- Job: the lower wall of a welded box boom that carries a robot arm at its tip.
- The side walls are 10 mm plates, 580 mm apart inside. Their lower edges rise from the root flange by 255 mm over a level distance of 2,535 mm, to the start of a separate tip section.
- Three connectors with their cables, up to 22 mm thick, leave the boom downward for the arm. Their sockets are about 500 mm beyond the opening, which should lie about 2,050 mm along the slope from the root and, seen from there, 40 mm to the right of the boom's middle, for two of the three sockets are on that side. An edge grommet lines it.
- Load: about 28 kN of compression along the plate at the root, and about 12 kN at the opening.
- 20 a year. The laser table takes 3 x 1.5 m.

The slope is 2,548 mm long, so the wall fits the laser table in one piece. I cut it from 10 mm S355, 580 mm wide, to lie between the sides and be welded along both corners. Its underside starts 1 mm from the root flange, as a gap for that weld. The end is cut square and leans by 5.7° with the slope, so the gap closes to nothing at the upper edge.

Stress is low: 28 kN on 5,800 mm² is 5 MPa. At 58 times its thickness in width, the plate would buckle only above 200 MPa, so it needs no stiffeners. The 10 mm serves the boom's stiffness and easy welding.

The cable opening is 180 x 140 mm with 10 mm corners, from 1,980 to 2,120 mm along the slope. Its middle is 40 mm off the plate's, toward -x, which leaves 160 mm of plate on that side and 240 mm on the other. The 400 mm of width left there carries 12 kN at 3 MPa. Plugs pass one after another, and the rounded corners suit the grommet.

The part in FreeCAD (millimetres):

```python
"""Boom bottom, drawn flat: the root flange is at y = 0, the tip lies toward -y, and the underside is z = 0."""

import math
import FreeCAD as App
import Part
from FreeCAD import Vector


def cos(angle):
    return math.cos(math.radians(angle))


SKIM = 2.5  # the seats on the slide that carries the boom are milled this deep
RESIN = 2.5
GUIDE_H = 70
COLUMN_FACE = -480
LIFT_SEAT = COLUMN_FACE - RESIN
SLIDE_T = 40
SLIDE_BACK = LIFT_SEAT - GUIDE_H + SKIM
SLIDE_FACE = SLIDE_BACK - SLIDE_T
SLIDE_SEAT = SLIDE_FACE + SKIM
BOOM_W = 600
BOOM_T = 10
BOOM_KNEE = -3150
BOOM_ROOT_Z, BOOM_TIP_Z = (3545, 4200), (3800, 4150)
BOOM_FLANGE_T = 25
BOOM_ROOT = SLIDE_SEAT - RESIN - BOOM_FLANGE_T
FLOOR_WINDOW = (-130, 50, -2120, -1980)


def block(x0, x1, y0, y1, z0, z1):
    return Part.makeBox(x1 - x0, y1 - y0, z1 - z0, Vector(x0, y0, z0))


BOOM_RISE = math.degrees(math.atan((BOOM_TIP_Z[0] - BOOM_ROOT_Z[0]) / (BOOM_ROOT - BOOM_KNEE)))
BOOM_IN = BOOM_W / 2 - BOOM_T

part = block(-BOOM_IN, BOOM_IN, (BOOM_KNEE - BOOM_ROOT) / cos(BOOM_RISE), -1, 0, BOOM_T)
window = block(*FLOOR_WINDOW, 0, BOOM_T)  # the arm's cables leave here
window = window.makeFillet(10, [e for e in window.Edges if e.BoundBox.ZLength > BOOM_T / 2])

result = part.cut(window)
Part.show(result)
```
